Inside a closed cart body, five cables of up to 8 mm must cross above a motor without touching it. Design their support.

Datum: the front edge and top face of a metal shelf behind the motor; x is across, from the body's centreline.
- M4 threads in the shelf, 14 mm behind its edge, at x -26 and +10.
- The motor's top is 88 mm above the shelf, from 21 to 107 mm ahead of the edge, and its long edges are rounded by at least 8 mm. As its chains are tensioned it rises by up to 8 mm and shifts by up to 3 mm forward or back.
- The underside of the body's lid is 119 mm above the shelf.
- Two bought cable saddles stand 11 mm high, each with one M4 x 8 screw through its 3 mm foot at x -26, at 17 and 120 mm ahead of the edge. Each covers x -32 to +20.
- Jolts from rough ground. Cables must not chafe on edges.
- 20 a year.

The only fixing is behind the motor, so the support rises from the shelf and reaches forward: a Z, bent from one laser-cut piece of 2 mm 5052.

The web is 100 mm high. The arm's underside is then 98 mm up, 10 above the motor and still 2 above it at its highest, and the saddles top out at 111, 8 below the lid. The arm ends 133 mm ahead of the edge, past the second saddle. A 24 mm foot takes the two screws.

A width of 60 mm carries the saddles' 52 with a margin at each side. Clinch nuts in the arm take their screws, so nobody has to hold a nut above the motor. The nuts hang 2 mm below the arm and the screws' tips 3, so they must keep off the motor's top. The front nut stands past it. The rear one reaches 21 mm ahead of the edge, 3 mm over a motor that is shifted fully back, but the motor's rounded edge leaves 1.4 mm there even at its highest. The piece is tumbled to blunt the edges before anodising.

CAD program (CadQuery, mm):

```python
"""Cable bridge.

Here y is up, with the shelf's top at y = 311, and z runs forward, with the shelf's front edge at z = 2.
The screws and saddles are listed as (x, distance), where the distance runs rearward and the shelf's edge is at 125.
"""

import cadquery as cq

SHELF_T = 2
SHELF_NEAR = 125
POWER_Z = 311
BRIDGE_X, BRIDGE_W, BRIDGE_TOP, BRIDGE_ARM, BRIDGE_FOOT, BRIDGE_SCREWS = -8, 60, 411, 135, 24, ((-26, 139), (10, 139))  # carries the cables over the motor
BRIDGE_SADDLES = ((-26, 5), (-26, 108))
CLEAR = {3: 3.4, 4: 4.5, 5: 5.5, 6: 6.6, 8: 9, 10: 11}
CLINCH = {4: (5.4, 7.9, 2), 5: (6.4, 8.7, 2), 6: (8.7, 11, 4)}  # hole, body, height


def z_bracket(x, w, foot_z, top, t, foot, arm):
    """An upright web with a foot at its lower edge and an arm at its upper one."""
    return (
        cq.Workplane("YZ", origin=(x, 0, 0))
        .moveTo(foot_z, t - foot + -t)
        .lineTo(foot_z, -t)
        .tangentArcPoint((foot_z + 2 * t, t), relative=False)
        .lineTo(top - 2 * t, t)
        .tangentArcPoint((top - t, 2 * t), relative=False)
        .lineTo(top - t, arm)
        .lineTo(top, arm)
        .lineTo(top, 2 * t)
        .tangentArcPoint((top - 2 * t, 0), relative=False)
        .lineTo(foot_z + 2 * t, 0)
        .tangentArcPoint((foot_z + t, -t), relative=False)
        .lineTo(foot_z + t, t - foot + -t)
        .close()
        .extrude(w / 2, both=True)
    ).translate((0, 0, 0)) if False else _bracket(x, w, foot_z, top, t, foot, arm)


def _bracket(x, w, foot_z, top, t, foot, arm):
    return (
        cq.Workplane("YZ", origin=(x, 0, 0))
        .moveTo(foot_z, t - foot)
        .lineTo(foot_z, -t)
        .tangentArcPoint((foot_z + 2 * t, t), relative=False)
        .lineTo(top - 2 * t, t)
        .tangentArcPoint((top - t, 2 * t), relative=False)
        .lineTo(top - t, arm)
        .lineTo(top, arm)
        .lineTo(top, 2 * t)
        .tangentArcPoint((top - 2 * t, 0), relative=False)
        .lineTo(foot_z + 2 * t, 0)
        .tangentArcPoint((foot_z + t, -t), relative=False)
        .lineTo(foot_z + t, t - foot)
        .close()
        .extrude(w / 2, both=True)
    )


result = z_bracket(BRIDGE_X, BRIDGE_W, POWER_Z, BRIDGE_TOP, SHELF_T, BRIDGE_FOOT, BRIDGE_ARM)
for z, spots, d in ((POWER_Z, BRIDGE_SCREWS, CLEAR[4]), (BRIDGE_TOP - SHELF_T, BRIDGE_SADDLES, CLINCH[4][0])):
    result = result.cut(
        cq.Workplane("XZ", origin=(0, z, 0))
        .pushPoints([(x, SHELF_NEAR + SHELF_T - y) for x, y in spots])
        .circle(d / 2)
        .extrude(-SHELF_T)
    )
```
